- Rear half of a patrol robot's body: sheds rain, covers the tracks and carries sensors. 100 a year, with little money for tools.
- Datum: floor, middle plane, and the seam to the front half; lengths run backward.
- Top: flat at 466 mm, screwed to two M10 posts 47 mm back, 287 mm either side.
- A hatch 294 × 392 mm, centred 176 mm back, must lift out through it.
- Cover studs (M6): 92 and 352 mm back, 238 mm either side.
- Antennas: 240 mm back, 338 mm either side, with cable ways.
- Tail: charging mouth 470 × 98 mm at 307 mm height; camera body 36 × 27 mm at 396 mm; bumper stays 12.7 mm thick, 172 mm either side, at 218 mm. They carry the bumper's bar, 25.4 mm high, whose near face is 448 mm back.
- Sonars (two 20 mm heads each, side by side, 24 mm apart): one on each flank, 241 mm back at 408 mm height; two on the tail, 287 mm either side at 348 mm.
- Tail lamps (10 mm stems): 360 mm either side at 308 mm height.
- Tracks reach 365 mm either side.
- Limits: 480 mm back, 430 mm either side.

A part this large at 100 a year suits thermoformed ASA: one simple mould, and a material that stands weather. All openings and the lower edge are trimmed on a router, so they need no tool but a fixture that holds the shell.

Forming shapes the body. It is built from flat facets with 6 mm outer edges. The tail and waist have 2.5 degrees of draft and the fenders' flanks 4; the band along the track arch is nearly upright. Nothing tucks in, so the shell lifts off its mould. The charging recess would be deep and hard to form here, so only its mouth is cut, and a separate panel is bonded behind.

The finished wall is 3 mm, so the sheet must start much thicker; about 7 mm is my estimate, to be tried.

The top opening is 320 × 440 mm, which passes the hatch. Each antenna gets a 56 mm hole for its cable and a socket spanner.

CAD program (FreeCAD, mm):

```python
"""Rear shell. x runs forward, y left and z up from the floor. The seam is at x = -78, so a place x lies -78 - x behind it."""

import math
import FreeCAD as App
import Part
from FreeCAD import Vector

CLEAR = {6: 6.6, 10: 11}
SKIN, SKIN_R, DRAFT = 3, 6, 2.5  # formed wall, outer edge radius, draft of upright faces
LEDGE_Z, WAIST_Y = 466, 315
SEAM_X, SEAM_GAP = -78, 2  # upright seam between the two halves
TAIL_X, TAIL_KNEE_Z, TAIL_LEAN, SKIRT_Z = -517, 371, 32, 186
REAR_FENDER_Y, REAR_FENDER_Z, FENDER_FALL, REAR_FENDER_LEAN = 388, 457, 7, 4
REAR_FENDER_FRONT = [(-209, WAIST_Y, LEDGE_Z), (-241, REAR_FENDER_Y, REAR_FENDER_Z), (-171, 397, 320)]
REAR_FENDER_HEM = [(-505, 405.6, 205), (-262, 397.2, 325), (-262, 398.6, 265)]  # the band along the arch: upright, not tucked in
DOCK_CAMERA_Z = 396
BAY_W = 470
BAY_H = 98
BAY_Z = 307
BAY_R = 8
REAR_ARCH = [(-560, SKIRT_Z), (-452, SKIRT_Z), (-127, 343), (-20, 343)]  # lower edge, seen from the side
ARCH_R = 30
OPENING_Y, OPENING_R, OPENING_X = 220, 20, (-425, -105)  # under the covers
COVER_STUD_X = (-430, -170)
COVER_STUD_Y = 238
ANTENNA_X = -318
ANTENNA_WAY_D, ANTENNA_WAY_Y = 56, 348  # under each antenna, for the cable and a socket spanner
SONAR_D, SONAR_PITCH = 20, 24
REAR_FLANK_SONAR, TAIL_SONAR = (-319, 408), (287, 348)
TAIL_LAMP_AT = (360, 308)
EYE_BODY = (36, 27, 22)
LEDGE_POST_X = -125
LEDGE_POST_Y = 287
REAR_BUMPER_Z = 218
STAY_Y = 172
X = Vector(1, 0, 0)
Y = Vector(0, 1, 0)
Z = Vector(0, 0, 1)


def sin(degrees):
    return math.sin(math.radians(degrees))


def cos(degrees):
    return math.cos(math.radians(degrees))


# A facet is a point on it and its outward normal.
def flank(y, z, lean):
    return Vector(0, y, z), Vector(0, cos(lean), sin(lean))


def gable(x, z, lean, way):
    return Vector(x, 0, z), Vector(way * cos(lean), 0, sin(lean))


def facet(a, b, c):
    normal = (Vector(*b) - Vector(*a)).cross(Vector(*c) - Vector(*a))
    normal.normalize()
    return Vector(*a), normal if normal.y > 0 else normal * -1


LEDGE, WAIST = (Vector(0, 0, LEDGE_Z), Z), flank(WAIST_Y, LEDGE_Z, DRAFT)
TAIL, TAIL_SLOPE = gable(TAIL_X, TAIL_KNEE_Z, DRAFT, -1), gable(TAIL_X, TAIL_KNEE_Z, TAIL_LEAN, -1)
REAR_FLANK, FENDER_TOP = flank(REAR_FENDER_Y, REAR_FENDER_Z, REAR_FENDER_LEAN), flank(REAR_FENDER_Y, REAR_FENDER_Z, 90 - FENDER_FALL)
RUN_OUT = 30  # the tools run on past the seam
REAR_BLOCK = [LEDGE, TAIL, TAIL_SLOPE, gable(SEAM_X + RUN_OUT, LEDGE_Z, DRAFT, 1)]
SHELL_BLOCKS = [
    [*REAR_BLOCK, WAIST],
    [*REAR_BLOCK, FENDER_TOP, REAR_FLANK, facet(*REAR_FENDER_FRONT), facet(*REAR_FENDER_HEM)],
]
SIDES = (-1, 1)


def spot(plane, side=1, x=None, y=None, z=None):
    """A place on a facet, given two of its coordinates, and the way out of it. Side -1 is the mirror image."""
    origin, n = plane
    given = [x, y, z]
    k = given.index(None)
    given[k] = 0
    given[k] = (origin - Vector(*given)).dot(n) / n[k]
    return Vector(given[0], side * given[1], given[2]), Vector(n.x, side * n.y, n.z)


SONARS = [p for s in SIDES for p in (spot(REAR_FLANK, s, x=REAR_FLANK_SONAR[0], z=REAR_FLANK_SONAR[1]),
                                     spot(TAIL, s, y=TAIL_SONAR[0], z=TAIL_SONAR[1]))]
TAIL_LAMPS = [spot(TAIL, s, y=TAIL_LAMP_AT[0], z=TAIL_LAMP_AT[1]) for s in SIDES]
LAMP_STEM_D, STAY_NOTCH_W, TAIL_WINDOW_DEEP = 10, 22, 32


def through(place, d, shift=0):
    """A hole through the skin at a place, shifted level along the facet."""
    at, out = place
    if shift:
        level = Z.cross(out)
        level.normalize()
        at = at + level * shift
    return Part.makeCylinder(d / 2, SKIN + 2, at + out, out * -1)


def cover_studs():
    return [(x, s * COVER_STUD_Y) for x in COVER_STUD_X for s in SIDES]


def shell_holes():
    holes = [through(p, SONAR_D + 0.5, s * SONAR_PITCH / 2) for p in SONARS for s in SIDES]
    holes += [through((Vector(x, y, LEDGE_Z), Z), CLEAR[6]) for x, y in cover_studs()]
    holes += [through(p, LAMP_STEM_D + 0.4) for p in TAIL_LAMPS]
    return holes + [through((Vector(LEDGE_POST_X, s * LEDGE_POST_Y, LEDGE_Z), Z), CLEAR[10]) for s in SIDES]


def shell_core():
    """The half's facets, each set in by the edge radius."""
    blocks = []
    for facets in SHELL_BLOCKS:
        block = Part.makeBox(1400, 1000, 500, Vector(-700, -500, SKIRT_Z - RUN_OUT))
        for origin, n in facets:
            at = origin - n * SKIN_R
            for s in SIDES if n.y > 0.01 else (1,):
                outside = Part.makeCylinder(2000, 2000, Vector(at.x, s * at.y, at.z), Vector(n.x, s * n.y, n.z))
                block = block.cut(outside)
        blocks.append(block)
    return blocks[0].fuse(blocks[1]).removeSplitter().Solids[0]


def shell_body(core, inset=0):
    return core.makeOffsetShape(SKIN_R - inset, 0.0001, inter=True, join=0)


def rounded_box(length, width, height, corner, way, radius):
    """A box with its edges along one way rounded."""
    box = Part.makeBox(length, width, height, corner)
    edges = [e for e in box.Edges if abs((e.Vertexes[1].Point - e.Vertexes[0].Point).dot(way)) > 0.01]
    return box.makeFillet(radius, edges)


def top_windows():
    back, front = OPENING_X
    low = LEDGE_Z - 20
    windows = [rounded_box(front - back, 2 * OPENING_Y, 30, Vector(back, -OPENING_Y, low), Z, OPENING_R)]
    return windows + [Part.makeCylinder(ANTENNA_WAY_D / 2, 30, Vector(ANTENNA_X, s * ANTENNA_WAY_Y, low)) for s in SIDES]


def tail_windows():
    """The bay's mouth, the docking camera and the notches for the bumper stays, seen from behind."""
    back, deep = TAIL_X - TAIL_WINDOW_DEEP, 2 * TAIL_WINDOW_DEEP
    windows = []
    for w, h, z, r in [(BAY_W, BAY_H, BAY_Z, BAY_R), (EYE_BODY[0] + 4, EYE_BODY[1] + 4, DOCK_CAMERA_Z, 6)]:
        windows.append(rounded_box(deep, w, h, Vector(back, -w / 2, z - h / 2), X, r))
    r = STAY_NOTCH_W / 2
    for s in SIDES:
        y = s * STAY_Y
        a = Vector(back, y - r, REAR_BUMPER_Z)
        b = Vector(back, y + r, REAR_BUMPER_Z)
        c = Vector(back, y + r, REAR_BUMPER_Z - 40)
        d = Vector(back, y - r, REAR_BUMPER_Z - 40)
        notch = Part.Wire([
            Part.Arc(a, Vector(back, y, REAR_BUMPER_Z + r), b).toShape(),
            Part.LineSegment(b, c).toShape(),
            Part.LineSegment(c, d).toShape(),
            Part.LineSegment(d, a).toShape(),
        ])
        windows.append(Part.Face(notch).extrude(X * deep))
    return windows


def arch():
    """What is trimmed off below the half's lower edge."""
    back, front = REAR_ARCH[0][0], REAR_ARCH[-1][0]
    points = [Vector(x, -500, z) for x, z in [(back, 0), (front, 0), *REAR_ARCH[::-1], (back, 0)]]
    below = Part.Face(Part.makePolygon(points)).extrude(Y * 1000)
    bends = [e for e in below.Edges if e.BoundBox.YLength > 999 and back + 1 < e.CenterOfMass.x < front - 1]
    return below.makeFillet(ARCH_R, bends)


core = shell_core()
shell = shell_body(core).cut(shell_body(core, SKIN))
shell = shell.cut(Part.makeBox(1000, 1200, 1000, Vector(SEAM_X - SEAM_GAP / 2, -600, 0)))
shell = shell.cut(arch())
for tool in top_windows() + tail_windows() + shell_holes():
    shell = shell.cut(tool)

result = shell.removeSplitter()
Part.show(result)
```
